An electronics tray in a robot's hull rests on four rubber mounts. Two of these sit on the gearboxes, 100 mm above the hull floor; the other two need something to stand on at the same height. That makes 40 pieces a year.

From the floor up: an M6 stud rises 12 mm out of the 3 mm aluminium floor. At 100 mm the rubber mount sits, 20 mm across and 15 high, with a 10 mm long M6 stud pointing down. The tray with its units weighs about 1.6 kg. In a kerb strike it pulls 3.5 times its weight in any direction, about 14 N at each mount. The hull is dry inside. Posts go in from above, before the tray.

At 14 N sideways, 115 mm above the floor, the foot sees 1.6 N m. On a 12 mm round that is about 10 MPa, so a slim aluminium post is ample and adds little mass.

I cut it from 12 mm bright 6061 bar and leave the outside as it comes. Only the ends are worked: faced to 100 mm, chamfered and tapped M6. The length is the one size that matters, because it sets the tray level with the mounts on the gearboxes.

Both threads are 15 mm deep. The floor's stud takes 12 and the mount's 10, so neither bottoms before the faces meet. The post screws onto its stud by hand from above and bears on its full end face, which keeps it upright. Both ends are the same, so it cannot go in the wrong way up.

The model, in CadQuery:

```python
"""Tray post."""

import cadquery as cq

SHEET = 3
PITCH = {3: 0.5, 4: 0.7, 5: 0.8, 6: 1, 8: 1.25}
SPROCKET = (-243, 148)
PIN_D = 12
PIN_THREAD = 15
GEARBOX = 70
HULL_BOTTOM = 80
FLOOR_Z = HULL_BOTTOM + SHEET
POST_TOP = SPROCKET[1] + GEARBOX / 2


def tapped(body, face, d, depth):
    """A blind thread, with its core drilled three pitches deeper."""
    body = body.faces(face).workplane(origin=(0, 0, 0)).hole(d, depth)
    return body.faces(face).workplane(origin=(0, 0, 0)).hole(round(d - PITCH[d], 1), depth + 3 * PITCH[d])


def pin(length):
    """A 12 mm pin about its middle, tapped M6 at both ends."""
    p = cq.Workplane("XY").circle(PIN_D / 2).extrude(length / 2, both=True)
    p = p.faces("<Z or >Z").edges().chamfer(0.5)
    for face in (">Z", "<Z"):
        p = tapped(p, face, 6, PIN_THREAD)
    return p


def make_tray_post():
    return pin(POST_TOP - FLOOR_Z)


result = make_tray_post()
```
